Goods of up to 20 kg stand on this shelf in a robot's bay, and a litre of spilt drink must stay on it while the robot is level; 1,200 a year. From the centre of the deck's top face, x forward, the bay's walls stand at y ±191 behind x 2, widen at 45° to y ±209, cut the front corners at 45° along x + y = 360, and end at x 208, with screw heads up to 2.9 mm proud; shut doors begin at x −201, and bend into their lower arms with an inside radius of 8 mm. M4 threads lie at (−56, ±175) and (133, ±175), other screw heads stand up to 4.4 mm high on the deck, door arms sweep 1 to 6 mm above it behind x −120, and a 1.5 mm partition on the centre line, its foot at z 20, needs guiding at its rear end.

A spill calls for a tray without seams, and the load for support from beneath, so the shelf is one ABS moulding, 2.5 mm thick, on ribs.

The floor lies 10 mm above the deck, with a rim 10 mm higher. About 0.15 m² × 10 mm holds 1.5 litres. The outline follows the walls with a gap of 3.2 mm, so the shelf lifts out past the screw heads with 0.3 mm to spare. Its lower rear edge stands only 0.4 mm from the bends of the shut doors, and pushing it forward before its screws are tightened gains 0.25 mm at most, the slack of M4 in 4.5 mm holes. The spread of moulding and bends can use that up, so this edge must get a chamfer of 1.5 mm, which leaves 1 mm.

The ribs reach down to the deck and carry the 200 N straight into it. They stand between the screw heads, and at the rear they leave gaps where the door arms sweep.

The four fixing screws would be leaks, so each sits in a well that rises to the rim, with its head low down on a 2.5 mm floor. Two small horns on the rear rim guide the partition.

The part in FreeCAD (millimetres):

```python
"""Shelf. A tray that holds 1.5 litres of a spilt drink: its screw wells rise to the rim. It stands on its ribs, over the screw heads and the door arms."""

import math
import FreeCAD as App
import Part
from FreeCAD import Vector

DRAFT = 1
DECK_T, FLOOR_Z = 3, 1
FLOOR_TOP = FLOOR_Z + DECK_T
UPRIGHT, SIDE_UPRIGHT, CORNER_UPRIGHT = 20, (-85, 202), (186, 190)  # the posts behind the bay's walls: their width, and x, y of a side and a corner one
LINER_X = 209
LINER_Y = SIDE_UPRIGHT[1] - UPRIGHT / 2
LINER_T = 1
BAY_X, BAY_Y, BAY_CORNER = 2, 210, sum(CORNER_UPRIGHT) - UPRIGHT / math.sqrt(2)  # the outside of the liner, the bay's wall: from this x it widens to this y; x + y along its cut corner
SHELF_Z, SHELF_T, SHELF_RIM, SHELF_REAR = 14, 2.5, 10, -197
SHELF_SCREWS = [(x, y) for x in (-56, 133) for y in (-175, 175)]
SHELF_RIBS = (-100, -72, -40, -10, 18, 45, 78, 115, 150, 195)  # between the screw heads on the decks
DIVIDER_SLOT = 2


def tan(degrees):
    return math.tan(math.radians(degrees))


def blended(points):
    """A closed wire through corners (u, v, radius), in the XY plane."""
    spots, count, runs = [Vector(u, v, 0) for u, v, r in points], len(points), []
    for k, at in enumerate(spots):
        a, b, r = (spots[k - 1] - at).normalize(), (spots[(k + 1) % count] - at).normalize(), points[k][2]
        half = a.getAngle(b) / 2
        runs.append([at + a * (r / math.tan(half)), at + (a + b).normalize() * (r / math.sin(half) - r), at + b * (r / math.tan(half))])
    edges = []
    for k, run in enumerate(runs):
        edges.append(Part.Arc(*run).toShape())
        ahead = runs[(k + 1) % count][0]
        if (ahead - run[-1]).Length > 1e-6:
            edges.append(Part.LineSegment(run[-1], ahead).toShape())
    return Part.Wire(edges)


def pin(at, way, d, length, draft=0.0):
    """A round pin from a point along a direction; a draft widens it as it goes."""
    if draft:
        return Part.makeCone(d / 2, d / 2 + length * tan(draft), length, Vector(*at), way)
    return Part.makeCylinder(d / 2, length, Vector(*at), way)


def rib(a, b, way, height, tip=1.3):
    """A drafted rib whose free edge runs from a to b, and whose root lies height further along way."""
    a, b, grow = Vector(*a), Vector(*b), height * tan(0.7)
    middle, length = (a + b) * 0.5, (b - a).Length
    along = (b - a).normalize()
    across = way.cross(along)
    sections = []
    for h, g in ((0, 0), (height, grow)):
        u, v = along * (length / 2 + g), across * (tip / 2 + g)
        at = middle + way * h
        sections.append(Part.makePolygon([at - u - v, at + u - v, at + u + v, at - u + v, at - u - v]))
    return Part.makeLoft(sections, True, True)


def both_sides(spots):
    return [(x, side * y) for side in (-1, 1) for x, y in spots]


UP = Vector(0, 0, 1)
DOWN = Vector(0, 0, -1)
LINER_WALL = [(BAY_X, -LINER_Y), (BAY_X + BAY_Y - LINER_Y, -BAY_Y), (BAY_CORNER - BAY_Y, -BAY_Y), (LINER_X, LINER_X - BAY_CORNER)]
SHELF_H, SHELF_GAP = SHELF_Z - FLOOR_TOP, LINER_T + 3.2  # a shelf lifts past the screw heads in the liner


def shelf_plan(inset):
    """The shelf's outline follows the liners; all their bends are of 45 degrees."""
    gap = SHELF_GAP + inset
    slide = gap * tan(22.5)
    side = [(SHELF_REAR + inset, gap - LINER_Y, 7 - inset)]
    side += [(x + u, y + v, 7 - way * inset) for (x, y), (u, v, way) in zip(LINER_WALL, ((slide, gap, -1), (slide, gap, 1), (-slide, gap, 1), (-gap, slide, 1)))]
    return blended(side + [(x, -y, r) for x, y, r in side[::-1]])


def shelf_body(wall, z0, z1):
    """The tray's outside, or with a wall the room in it."""
    plans = [shelf_plan(wall + (z - z0) * tan(-DRAFT if wall else DRAFT)).translated(Vector(0, 0, z)) for z in (z0, z1)]
    return Part.makeLoft(plans, True, True)


under, top = SHELF_H - SHELF_T, SHELF_H + SHELF_RIM
tray = shelf_body(0, under, top).cut(shelf_body(SHELF_T, SHELF_H, top + 1))
added, holes = [], []
for way in (-1, 1):  # two horns hold the divider's foot
    added.append(rib((SHELF_REAR + 1.3, way * (DIVIDER_SLOT / 2 + 0.2), top + 8), (SHELF_REAR + 1.3, way * 14, top + 8), DOWN, 9, 1.6))
for x in SHELF_RIBS:
    reach = (LINER_Y if x < LINER_WALL[1][0] else min(BAY_Y, BAY_CORNER - x)) - SHELF_GAP - 4
    added.append(rib((x, -reach, 0), (x, reach, 0), UP, under + 1, 1.4))
for start, end in ((-124, -84), (-42, 42), (84, 124)):  # the door arms sweep through the gaps between these
    added.append(rib((-174, start, 0), (-174, end, 0), UP, under + 1, 1.4))
for start, y in both_sides([(-180, 32), (-102, 68), (-180, 105), (-102, 138), (-102, SHELF_SCREWS[-1][1])]):
    added.append(rib((start, y, 0), (min(LINER_X, BAY_CORNER - abs(y)) - SHELF_GAP - 4, y, 0), UP, under + 1, 1.4))
for x, y in SHELF_SCREWS:
    added += [pin((x, y, 0), UP, 13, under + 1, DRAFT), pin((x, y, top), DOWN, 13, SHELF_RIM + 1, DRAFT)]
    holes += [pin((x, y, SHELF_T), UP, 8.6, top, DRAFT), pin((x, y, -1), UP, 4.5, top)]

shelf = tray.multiFuse(added).removeSplitter()
for hole in holes:
    shelf = shelf.cut(hole)

result = shelf
Part.show(result)
```
